- Job: the middle of a micro servo's case. It holds motor, sensor and the lower ends of the gear shafts.
- Datum: x from the case's middle toward the output; heights from the servo's base.
- Bottom cover below 5.6 mm: 22.5 x 12, corners R1; two lips 16 long, 0.4 thick, 0.6 high, outer faces at y ±5.5.
- Top cover above 16.4: inside 20.9 x 10.4, with R1.3 screw bosses.
- Four 1.2 mm screws pass at x ±9.9, y ±4.65.
- Motor at x -6.15: 10 round, 8 over flats facing x, front at 15.4, boss 4 across and 0.55 high.
- Gear pin, 1.16 across, at x -0.55, foot at 14.2. A 9.82 mm gear turns on it from 16.65.
- Sensor shaft, 1.2 across, turns here at x 5.45; its shoulder stands at 16.4.
- Potentiometer on that axis: 9.5 round, squared off 4.9 toward the motor, top at 15.4.
- Each shaft pushes sideways with up to 16 N.
- 500,000 a year; 30 to 70% humidity.

The gears live on accurate centres, so one 1 mm deck carries the motor's boss, the pin and the sensor shaft. The piece is moulded in PBT-GF30, which swells little in damp air, with 0.5° of draft.

The pin is pressed 0.01 mm tight into a seat 2.4 mm long, deeper than the deck, because it must stand upright under 16 N. The sensor shaft gets 0.03 mm of running play.

Motor and potentiometer vary in size, so tapered ribs crush against them instead of a close pocket: four on the motor's flats, six round the potentiometer.

Beside the motor, a screw hole of 1.3 mm would leave only 0.17 mm of wall. Those two holes therefore open into the motor's pocket. At the output end there is room for full bosses.

Lips 1 mm high on the deck guide the top cover. They are broken for 7 mm along each side, where the gear turns. Grooves with 0.05 mm of clearance take the bottom cover's lips.

The part in CadQuery (millimetres):

```python
"""Middle case."""

from math import atan2, degrees, radians, tan
import cadquery as cq

case_l, case_w, wall, draft_angle = 22.5, 12, 0.9, 0.5
low_seam_z = 5.6
deck_z = 16.4
corner_r = 1
seam_chamfer = 0.1
deck_t = 1
cover_wall = 0.8  # the top cover is thinner, to clear the wheels
screw_x, screw_y, boss_r, channel_d, channel_w = 9.9, 4.65, 1.3, 1.5, 1.1
screw_hole_d = 1.3
lip_gap, deck_lip_h, deck_lip_w, deck_lip_break = 0.05, 1, 0.8, 7
side_lip_l, side_lip_w, side_lip_h = 16, 0.4, 0.6
rib_r, rib_bite, rib_l = 0.3, 0.1, 3  # crush ribs
lead_in, inside_r = 0.15, 0.25
stage_1 = (0.2, 8, 48, 0.35, 1.35)
stage_4 = (0.4, 7, 23, 0.35, 1.18)


def centres(stage):
    return stage[0] * (stage[1] + stage[2]) / 2


output_x = case_l / 2 - 5.8
pin_x = output_x - centres(stage_4)
motor_x = pin_x - centres(stage_1)
running_play = 0.03
end_play = 0.2
pin_chamfer = 0.1
pin_d, pin_l, pin_z, pin_press, push_play = 1.16, 12.8, 14.2, 0.01, 0.01
pin_boss_d = 2.6
pin_boss_h = 0.2
shaft_d = 1.2
shaft_bore_d = shaft_d + running_play
motor_d = 10
motor_flats = 8
motor_gap = 0.15
motor_boss_d = 4
motor_rib_pitch = 4
pot_w = 9.5
pot_nose = 4.9
pot_seat_h = 3
pot_play = 0.1
pot_leg_x = 1.5
ceiling_z = deck_z - deck_t
divider_x = motor_x + motor_flats / 2 + motor_gap + wall
corners = [(sx * screw_x, sy * screw_y) for sx in (-1, 1) for sy in (-1, 1)]
motor_corners = corners[:2]


def level(z, x=0, y=0):
    return cq.Workplane("XY", origin=(x, y, z))


def room(inset=0, wall=wall, round_r=2 * inside_r):
    """The inside of the walls, less the four screw bosses."""
    bosses = [cq.Location((x, y, 0), (0, 0, 1), degrees(atan2(y, x))) for x, y in corners]
    return (
        cq.Sketch()
        .rect(case_l - 2 * (wall + inset), case_w - 2 * (wall + inset))
        .push(bosses)
        .circle(boss_r + inset, mode="s")
        .reset()
        .vertices()
        .fillet(round_r)
        .reset()
    )


def drafted_hole(x, y, d, depth):
    """A round pocket that narrows upwards from the low seam."""
    top_r = d / 2 - depth * tan(radians(draft_angle))
    return cq.Workplane(obj=cq.Solid.makeCone(d / 2, top_r, depth, cq.Vector(x, y, low_seam_z)))


def motor_pocket(depth):
    """A drafted circle with two flats, which face along X; its floor is rounded."""
    flats = level(low_seam_z, motor_x).rect(motor_flats + 2 * motor_gap, motor_d + 2).extrude(depth, taper=draft_angle)
    return (
        drafted_hole(motor_x, 0, motor_d + 2 * motor_gap, depth)
        .intersect(flats)
        .faces(">Z")
        .edges()
        .fillet(inside_r)
    )


def channel(x, y, depth):
    """Beside the motor there is no room for a wall round a screw, so its hole opens into the motor's pocket."""
    towards_motor = cq.Plane(origin=(x, y, low_seam_z), xDir=(motor_x - x, -y, 0), normal=(0, 0, 1))
    slot = (
        cq.Workplane(towards_motor)
        .center(boss_r / 2, 0)
        .rect(boss_r, channel_w)
        .extrude(depth, taper=draft_angle)
    )
    return drafted_hole(x, y, channel_d, depth).union(slot)


def sensor_outline(inset):
    """The part of the room beyond the divider."""
    return (
        room(inset, round_r=2 * inside_r - inset)
        .push([(divider_x + inset + case_l / 2, 0)])
        .rect(case_l, case_w, mode="i")
        .reset()
    )


def sensor_room(depth):
    top = sensor_outline(depth * tan(radians(draft_angle)))
    return (
        level(low_seam_z)
        .placeSketch(sensor_outline(0), top.moved(cq.Location(cq.Vector(0, 0, depth))))
        .loft(ruled=True)
    )


def pot_seat():
    """The potentiometer's body: round at one end, square where the legs leave."""
    width = pot_w + pot_play
    return (
        level(ceiling_z, output_x)
        .moveTo(0, -width / 2)
        .threePointArc((width / 2, 0), (0, width / 2))
        .hLine(-(pot_nose + pot_play / 2))
        .vLine(-width)
        .close()
        .extrude(-pot_seat_h)
    )


def cylinder(x, y, z, d, h):
    return level(z, x, y).circle(d / 2).extrude(h)


def rim_at(part, z, d, x=0):
    """The round edge of that diameter, at that height, about the axis at x."""
    return part.edges("%CIRCLE").filter(
        lambda e: abs(e.radius() - d / 2) < 0.02 and (e.Center() - cq.Vector(x, 0, z)).Length < 0.01
    )


case = (
    level(low_seam_z)
    .placeSketch(cq.Sketch().rect(case_l, case_w).vertices().fillet(corner_r))
    .extrude(deck_z - low_seam_z, taper=draft_angle)
    .faces("<Z")
    .edges()
    .chamfer(seam_chamfer)
)

# Motor pocket, sensor room and sensor pocket
case = case.cut(motor_pocket(ceiling_z - low_seam_z))
for x, y in motor_corners:
    case = case.cut(channel(x, y, ceiling_z - low_seam_z))
case = case.cut(sensor_room(ceiling_z - pot_seat_h - low_seam_z))
case = case.cut(pot_seat())
pin_wall = (
    level(ceiling_z, output_x - pot_nose - pot_play / 2 - case_l / 2)
    .rect(case_l, pin_boss_d + wall)
    .extrude(-pot_seat_h)
)
coring = (
    level(ceiling_z, (divider_x + output_x) / 2)
    .rect(output_x - divider_x, pot_w + pot_play)
    .extrude(-pot_seat_h)
    .cut(pin_wall)
)
case = case.cut(coring)  # cored out on both sides of the pin's boss

# Tapered crush ribs grip the motor's flats and the potentiometer
stand_off = rib_r - rib_bite
ribs = [(motor_x + s * (motor_flats / 2 + stand_off), t * motor_rib_pitch / 2) for s in (-1, 1) for t in (-1, 1)]
ribs += [(x, t * (pot_w / 2 + stand_off)) for x in (pot_leg_x, output_x) for t in (-1, 1)]
ribs += [(output_x + pot_w / 2 + stand_off, 0), (output_x - pot_nose - stand_off, 0)]
rib = cq.Solid.makeCone(rib_bite, rib_r, rib_l)
case = case.union(level(ceiling_z - rib_l).pushPoints(ribs).eachpoint(lambda loc: rib.moved(loc)))

# Grooves for the bottom cover's lips
for side in (-1, 1):
    case = case.cut(
        level(low_seam_z, 0, side * (case_w / 2 - wall))
        .rect(side_lip_l + 2 * lip_gap, 2 * (side_lip_w + lip_gap))
        .extrude(side_lip_h + end_play)
    )

# Lips that locate the top cover before it meets the pin, broken where gear 1 turns
lips = (
    level(deck_z)
    .placeSketch(room(lip_gap, wall=cover_wall))
    .extrude(deck_lip_h)
    .cut(level(deck_z).placeSketch(room(lip_gap + deck_lip_w, wall=cover_wall)).extrude(deck_lip_h))
    .cut(level(deck_z, pin_x).rect(deck_lip_break, case_w).extrude(deck_lip_h))
)
case = case.union(lips).faces(">Z").edges().chamfer(2 * lead_in)

# The pin's tight seat, the motor's seat, the output's lower bearing, and the screws' holes
case = (
    case.union(cylinder(pin_x, 0, deck_z, pin_boss_d, pin_boss_h))
    .cut(cylinder(pin_x, 0, pin_z, pin_d - pin_press, pin_l))
    .cut(cylinder(motor_x, 0, ceiling_z, motor_boss_d + push_play, deck_t))
    .cut(cylinder(output_x, 0, ceiling_z, shaft_bore_d, deck_t))
)
for x, y in corners:
    case = case.cut(cylinder(x, y, low_seam_z, screw_hole_d, deck_z - low_seam_z))
case = rim_at(case, deck_z + pin_boss_h, pin_d - pin_press, pin_x).chamfer(lead_in)
case = rim_at(case, ceiling_z, motor_boss_d + push_play, motor_x).chamfer(lead_in)
case = rim_at(case, deck_z, shaft_bore_d, output_x).chamfer(pin_chamfer)

result = case
```
